Each of a sweeper's two dirt drawers, 600 a year, needs an outer face that closes its opening in the side wall and carries the latch. Take x forward from the opening's upper rear edge and heights from the floor: the opening starts at x = 0 above 268 mm and at x = 16 below that, its top is at 319 mm, and a skirt begins at x = 296. The drawer's sheet tray is welded behind, with its outside through (28, 75), (245, 75), (275, 190) and (275, 302); a 3 mm runner, x = 2 to 5 and from 280 mm up, ends at the wall's inner face and must stop the closing drawer. A 12 mm handle spindle turns 35 degrees at (125, 195), and the latch's stop screw, M6, sits at (165, 253). Hands pull with up to 300 N.

The face takes the handle's pull and the knock of closing, so it is a flat 4 mm plate of S235, stiffer than the tray's sheet. It is laser cut, and powder coated after the tray is welded on.

Its outline does three jobs. Below, it follows the tray's foot and sloping front, so the tray's edge can be welded along it. At the upper rear an ear reaches back to x = 2 and lands on the runner's 3 mm edge, which stops the drawer. At the upper front a second ear reaches x = 292 and covers the upper end of the gap between tray and skirt.

Gaps to the opening are 2 mm at the rear and 1 mm at the top, with 4 mm to the skirt. The spindle's hole is 12.3 mm, so it turns freely, and a 6.2 mm hole takes the stop screw. Being flat and without a handed feature, the same plate serves left and right.

The part in OpenSCAD (millimetres):

```openscad
// Drawer face, drawn in side view: x runs forward from 170 mm behind the opening's upper rear edge, y is the height from the floor.

$fn = 96;

PLATE = 4;
PIVOT_SEAT = 6.2;
DECK = 400;
BUMPER_H = 80;
APRON = DECK - BUMPER_H - 1;
// the drawers' opening in each side
BAY = [170, 471];
BAY_STEP = [186, 268];
SKIRT_X = 466;
DRAWER = [[198, 118], [198, 75], [415, 75], [445, 190], [445, 302]];
LATCH_AT = [295, 195];
LATCH_STOP = [40, 58];
HANDLE_D = 12;
CORNER_R = 2;

low = DRAWER[1].y;
foot = DRAWER[2];
knee = DRAWER[3];
x = DRAWER[4].x;
top = DRAWER[4].y;
outline = [
    [BAY_STEP.x + 2, low],
    foot,
    knee,
    [x, top - 15],
    [SKIRT_X - 4, top - 15],
    [SKIRT_X - 4, APRON - 1],
    [BAY[0] + 2, APRON - 1],
    [BAY[0] + 2, BAY_STEP.y + 2],
    BAY_STEP + [2, 2],
];

function unit(v) = v / norm(v);

// arc that rounds the square corner p between its neighbours a and b
function round_corner(a, p, b, r) =
    let (u = unit(a - p), v = unit(b - p), steps = $fn / 4)
    [for (i = [0:steps])
        let (t = 90 * i / steps)
        p + r * (u * (1 - sin(t)) + v * (1 - cos(t)))];

module face_outline() {
    n = len(outline);
    // every corner but the foot and the knee is rounded
    polygon([
        for (i = [0:n - 1])
            let (p = outline[i])
            each (p.x < foot.x - 1 || p.y > knee.y + 1)
                ? round_corner(outline[(i + n - 1) % n], p, outline[(i + 1) % n], CORNER_R)
                : [p]
    ]);
}

linear_extrude(PLATE)
    difference() {
        face_outline();
        translate(LATCH_AT)
            circle(d = HANDLE_D + 0.3);
        translate(LATCH_AT + LATCH_STOP)
            circle(d = PIVOT_SEAT);
    }
```
